- A ring on a rover's wheel axle. A rubber lip seal runs on it, and it passes the hub nut's clamp force from the aluminium wheel hub to the bearing.
- Datum: outer face of the bearing's inner ring (20 bore, 27 shoulder); z outward along the axle.
- Axle: 19.98 diameter. Hub face: z = 11.5, with a 21 mm chamfered bore mouth and a 41 mm recess round the seat.
- Seal: for a 28 mm shaft, from z = 0.8 to 7.8.
- The fixed bearing housing ends at z = 8, with a 38.8 mm mouth.
- Clamp force: up to 48 kN. Speed: 30 rpm.
- Mud, water and grit from outside.
- 120 a year.

Mud and water reach the seal, so its track must not rust: 303 stainless, which also turns cleanly. Track, flange and bore are cut in one chucking so that the seal runs true. There the track is also polished to Ra 0.2 to 0.8 µm, with no feed along it, because a turned spiral can wear the lip and draw water under it; then the ring is parted off and faced to 11.5 mm.

The 28 mm track has a tapered lead-in from 27 mm, which lets the seal's lip slide on unharmed. The bore is 20.03 mm, a close sliding fit on the axle.

The hub is aluminium. On a plain 28 mm ring, 48 kN would press on it with about 180 MPa. A 40 mm flange, 3 mm thick, spreads this over a ring of about 34 mm, as the load widens by about the flange's thickness on each side. That makes 85 MPa, which the hub carries easily; the rim beyond it bears little. The end at the bearing is smaller. The rounded corner of the bearing's ring leaves it a face from about 22 to 27 mm, which sees up to 250 MPa. Soft 303 can yield at 190 MPa, so the bar must be cold-drawn, with a certified yield of at least 300 MPa.

The flange also shields the seal. It covers the housing's 38.8 mm mouth, 0.5 mm in front of it, and fits inside the hub's recess.

The model, in FreeCAD:

```python
"""Seal sleeve. The brief's datum, the bearing's face, lies at z = SLEEVE_Z here, so every z is 88 mm more than in the brief."""

import FreeCAD as App
import Part
from FreeCAD import Vector

Z = Vector(0, 0, 1)
SLEEVE_Z = 88
HUB_SEAT = 99.5
SLEEVE_FLANGE_D = 40
SEAL_TRACK_D = 28
SEAL_SLEEVE = ([(27, SLEEVE_Z), (SEAL_TRACK_D, 89.5), (SEAL_TRACK_D, 96.5), (SLEEVE_FLANGE_D, 96.5), (SLEEVE_FLANGE_D, 99.2), (39.4, HUB_SEAT)],
               [(20.6, SLEEVE_Z), (20.03, 88.3), (20.03, 99.2), (20.6, HUB_SEAT)])

outside, inside = SEAL_SLEEVE
points = [Vector(d / 2, 0, z) for d, z in outside + inside[::-1]]
profile = Part.Face(Part.makePolygon(points + points[:1]))

result = profile.revolve(Vector(0, 0, 0), Z, 360)
Part.show(result)
```
